Design the piece that forms the jet of a lawn sprinkler, 100,000 a year. It screws into the muzzle of a zinc barrel 12 mm across, whose M8 × 1 thread is 11 mm deep, with a 7 mm water passage behind it.

The jet should take no more than 16 litres a minute at 3 bar and push back with no more than 12 N at 6 bar, or the sprinkler tips over. An arm swings across just in front: from 6 mm beyond the muzzle's face nothing may stand more than 4 mm from the jet's axis, and the piece must end within 12 mm. The water carries fine grit, and the joint must be tight at 6 bar.

The bore follows from flow and thrust together. At 3.5 mm its area is 9.6 mm². At 3 bar the water leaves at 24.5 m/s, at most 14 l/min; at 6 bar the thrust is 2 × 0.6 × 9.6 = 11.5 N before losses. A 4 mm bore would break both limits.

Brass resists water and fine grit and turns quickly from hexagon bar, so the 10 mm hexagon for the spanner comes with the stock. It is 4 mm high. Beyond it the nose tapers from 8 to 6 mm and ends 7 mm from the muzzle, clear of the arm.

A 4.5 mm passage leads through the threaded shank and narrows by a short cone into the last 4.7 mm, which guides the jet. The shank is 9.5 mm long, so it doesn't bottom in the 11 mm thread, and a 1.3 mm relief lets the hexagon seat. Sealant closes the joint.

The model, in OpenSCAD:

```openscad
// Nozzle.

$fn = 96;

M8 = [8, 1];
NOZZLE_AF = 10;
NOZZLE_HEX = 4;
NOZZLE_L = 7;
NOZZLE_THREAD = 9.5;
NOZZLE_RELIEF = 1.3;
NOZZLE_BORE = 3.5;
NOZZLE_THROAT = 4.5;

// An outline of (radius, z) corners, revolved about z.
module turned(corners) {
    rotate_extrude()
        polygon(corners);
}

module hexagon(af, start, end) {
    translate([0, 0, start])
        cylinder(d = af / cos(30), h = end - start, $fn = 6);
}

r = M8[0] / 2;
bore = NOZZLE_BORE / 2;
throat = NOZZLE_THROAT / 2;

intersection() {
    hexagon(NOZZLE_AF, -NOZZLE_THREAD, NOZZLE_L);
    turned([
        [throat, -NOZZLE_THREAD],
        [r - 0.7, -NOZZLE_THREAD],
        [r, 0.7 - NOZZLE_THREAD],
        [r, -NOZZLE_RELIEF],
        [r - 0.7, -NOZZLE_RELIEF],
        [r - 0.7, 0],
        [NOZZLE_AF / 2 + 1, 0],
        [NOZZLE_AF / 2 + 1, NOZZLE_HEX - 0.6],
        [NOZZLE_AF / 2, NOZZLE_HEX],
        [r, NOZZLE_HEX],
        [r - 1, NOZZLE_L],
        [bore, NOZZLE_L],
        [bore, 2.3],
        [throat, 2],
    ]);
}
```
